Hold the outer ring of a servo motor's front bearing against its shoulder, so that it takes 196 N of shaft thrust towards the motor without creeping. Measured back from the bearing's rear face, the ring offers a flat from 45.4 to 51.4 mm in diameter, the surrounding bracket ends 0.2 mm ahead of it, and the coil ends begin about 8 mm behind it; a 31 mm shaft collar turns inside. M4 screws arrive from the front through the bracket, on a 64 mm circle at 90, 210 and 330°, end 4 mm behind the bearing face and are tightened to 1 N m; the yearly need is 10,000, in a closed housing at up to about 95 °C.

The screws come from the front and nobody can reach behind, so the keeper carries the threads itself. It is a 4 mm plate of S355, stamped, then drilled, tapped and zinc plated. Four millimetres give 4/0.7 = 5.7 turns of M4 and end level with the screw tips.

Each screw pulls about 1/(0.2 × 0.004) = 1250 N. Three give 3750 N, far above the thrust. The 0.2 mm gap to the bracket sends that force into the bearing ring.

The 44 mm bore lets the plate cover the ring's whole flat and clears the collar by 6.5 mm. The body is 62 mm across, and lobes of 7 mm radius leave 5 mm of steel round each thread. Fillets of 6 mm blend them into the rim.

CAD program (build123d, mm):

```python
"""Bearing keeper; z = 0 is its rear face, and z = 4 bears on the bearing's rear face."""

import math
from build123d import *

FACE_PCD = 64
FACE_SCREWS = 3
KEEPER_T, KEEPER_D, KEEPER_BORE, KEEPER_LOBE = 4, 62, 44, 7
KEEPER_START = 90


def polar(radius, angle):
    return (radius * math.cos(math.radians(angle)), radius * math.sin(math.radians(angle)))


def circle_of(pcd, count, start=0):
    return [polar(pcd / 2, start + 360 * k / count) for k in range(count)]


KEEPER_HOLES = circle_of(FACE_PCD, FACE_SCREWS, KEEPER_START)


def keeper_outline():
    with BuildSketch() as blank:
        Circle(KEEPER_D / 2)
        with Locations(*KEEPER_HOLES):
            Circle(KEEPER_LOBE)
        fillet([v for v in blank.vertices() if v.Y and abs(math.hypot(v.X, v.Y) - KEEPER_D / 2) < 1e-3], 6)
    return blank.sketch


with BuildPart() as keeper:
    extrude(keeper_outline(), amount=KEEPER_T)
    Hole(KEEPER_BORE / 2)
    with Locations(*KEEPER_HOLES):
        Hole(4 / 2)  # M4

result = keeper.part
```
